A robot's forearm is a hollow beam in two halves that meet on its middle plane. This is the near half. Distances run forward from the elbow axis, and up.

- Elbow boss: Ø88, on the axis. The fork around it is 92 wide inside.
- Behind the elbow: both halves run on 132, and are closed there by a strip above, a strip below and an end plate. A tail on the far half reaches on to the drive rod, 205 behind the axis.
- Wrist pivot: 970 forward, 38 up. Wrist ears of radius 42 turn there, level with the beam's sides. A nose block is joined between the halves behind them.
- Payload and wrist, 29 kg, hang at the pivot. An emergency stop pushes them sideways with 550 N.
- Leads with a Ø28 plug enter below at the elbow. The wrist's cable slides through the top, 872 forward, in a 76 × 32 grommet.
- A valve on the outer side: two M4 screws, 214 and 242 forward, 10 up.
- Hoses cross inside.
- 100 a year.

Weight out here loads the drives behind it, so the beam is thin and closed. I laser-cut 4 mm S235 and fold both flanges to the middle plane, 43 mm deep. Two halves make a box 86 wide, with 3 mm to spare on each side in the fork.

It tapers from about 120 mm deep at the elbow to 76 at the wrist, as the bending moment does. A stop gives 550 × 0.97 = 530 N m sideways, about 12 MPa in the closed section by the elbow. The lead notch raises that locally, which a test must show.

The bottom flange runs on to the boss, so its thrust passes straight into it. At the wrist the web is cut back to 50 mm radius, 8 clear of the ears.

Slots in the flanges are cut half in each side of the seam. The web has three windows, and the hoses cross through the first. The valve's M4 threads are tapped in the web.

The part in CadQuery (millimetres):

```python
"""Near channel. The origin is on the elbow axis; x runs backward, so what lies forward is negative, and y runs up.
z = 0 is the web's outer face, and the flanges reach to z = -43."""

from math import atan2, cos, degrees, hypot, radians, sin
import cadquery as cq

FORE_LENGTH, FORE_RISE = 970, 38        # wrist pivot, along and above the line of the tail
WELD_GAP = 0.1                          # a side, where one piece is set into another for welding


def polar(r, angle, at=(0, 0)):
    return at[0] + r * cos(radians(angle)), at[1] + r * sin(radians(angle))


def slanted(along, across, angle, at=(0, 0)):
    return polar(across, angle + 90, polar(along, angle, at))


FORE_W, FORE_T, FORE_BEND = 86, 4, 4
FORE_ROUND = FORE_T + FORE_BEND
ELBOW_BOSS_D = 88
NOSE_DEPTH = 76
NOSE_BACK = 40
NOSE_CLEAR = 50
TOP_EDGE = ((15, 106), (NOSE_BACK - FORE_LENGTH, FORE_RISE + NOSE_DEPTH / 2))
BOTTOM_EDGE = ((NOSE_BACK - FORE_LENGTH, FORE_RISE - NOSE_DEPTH / 2), (-ELBOW_BOSS_D / 2, -15))      # runs on inside the elbow's fork to the boss
FORE_END = 132
NAPE = [(FORE_END, 53), (56, 73, 30), (18, 102)]
BELLY = [(10, -58), (FORE_END, -42)]
WEB_TIP = (-36, -41)                    # under the boss the web ends here, clear of the bottom flange in the flat
WINDOW, WINDOW_XS, WINDOW_Y = (66, 30, 5), (-238, -488, -738), 40
UNDER_SLOT, UNDER_SLOT_XS = (95, 30, 8), (-362, -610)
EXIT_X = -872
EXIT_SLOT = (76, 32)
ENTRY = (38, 42, 4)
VALVE_AT, VALVE_SCREWS = (-228, 6), [(-14, 4), (14, 4)]


def rounded_blocks(plane, spots, width, height, r, depth):
    """Blocks with rounded corners, to cut openings with."""
    return (
        cq.Workplane(plane)
        .pushPoints(spots)
        .rect(width, height)
        .extrude(depth)
        .edges(cq.selectors.ParallelDirSelector(plane.zDir))
        .fillet(r)
    )


def edge_frame(edge):
    """Start, heading and length of the line where a flange's bend leaves the web."""
    (x0, y0), (x1, y1) = edge
    way = degrees(atan2(y1 - y0, x1 - x0))
    return polar(FORE_ROUND, way + 90, (x0, y0)), way, hypot(x1 - x0, y1 - y0)


def along_edge(edge, x):
    (x0, _), way, _ = edge_frame(edge)
    return (x - x0) / cos(radians(way))


def fore_web():
    """The lower bend runs out into the boss's hole. The seam round the boss goes on, right through, across the bottom flange's end,
    so that the boss takes that flange's thrust and its shear when the robot swings sideways."""
    (top, top_way, top_length), (low, low_way, low_length) = edge_frame(TOP_EDGE), edge_frame(BOTTOM_EDGE)
    run_out = [slanted(low_length, v, low_way, low) for v in (0, FORE_T)]
    points = [top, polar(top_length, top_way, top), (-FORE_LENGTH, FORE_RISE), low, *run_out, (0, 0), WEB_TIP, *BELLY,
              NAPE[0], NAPE[1][:2], (NAPE[2][0] + 5, top[1])]
    web = cq.Workplane("XY").polyline(points).close().extrude(-FORE_T)
    for x, y, r in ((*BELLY[0], 30), NAPE[1]):
        web = web.edges(cq.selectors.NearestToPointSelector((x, y, -FORE_T / 2))).fillet(r)
    nose = cq.Workplane("XY").center(-FORE_LENGTH, FORE_RISE).circle(NOSE_CLEAR).extrude(-FORE_T)
    boss = cq.Workplane("XY").circle(ELBOW_BOSS_D / 2 + WELD_GAP).extrude(-FORE_T)
    windows = rounded_blocks(cq.Plane.XY(), [(x, WINDOW_Y) for x in WINDOW_XS], *WINDOW, -FORE_T)
    return web.cut(nose).cut(boss).cut(windows)


def fore_flange(edge):
    """A flange with its bend; the openings straddle the seam."""
    start, way, length = edge_frame(edge)
    along, out = (*polar(1, way), 0), (*polar(1, way - 90), 0)
    heel = (0, FORE_ROUND)
    flange = (
        cq.Workplane(cq.Plane(origin=(*start, 0), xDir=out, normal=along))
        .moveTo(0, 0)
        .threePointArc(polar(FORE_ROUND, -45, heel), (FORE_ROUND, FORE_ROUND))
        .lineTo(FORE_ROUND, FORE_W / 2)
        .lineTo(FORE_BEND, FORE_W / 2)
        .lineTo(FORE_BEND, FORE_ROUND)
        .threePointArc(polar(FORE_BEND, -45, heel), (0, FORE_T))
        .close()
        .extrude(length)
    )
    # x along the bend and y from the seam
    seam = cq.Plane(origin=(*start, -FORE_W / 2), xDir=along, normal=out)
    depth = 2 * FORE_ROUND
    if edge == TOP_EDGE:
        return flange.cut(cq.Workplane(seam).center(along_edge(edge, EXIT_X), 0).slot2D(*EXIT_SLOT).extrude(depth))
    under_slots = rounded_blocks(seam, [(along_edge(edge, x), 0) for x in UNDER_SLOT_XS], *UNDER_SLOT, depth)
    entry = rounded_blocks(seam, [(length, 0)], 2 * ENTRY[0], *ENTRY[1:], depth)
    return flange.cut(under_slots).cut(entry)


def fore_channel():
    return fore_web().union(fore_flange(TOP_EDGE)).union(fore_flange(BOTTOM_EDGE))


def valve_spots(at):
    return [(at[0] + x, at[1] + y) for x, y in VALVE_SCREWS]


valve_holes = cq.Workplane("XY").pushPoints(valve_spots(VALVE_AT)).circle(4 / 2).extrude(-FORE_T)

result = fore_channel().cut(valve_holes)
```
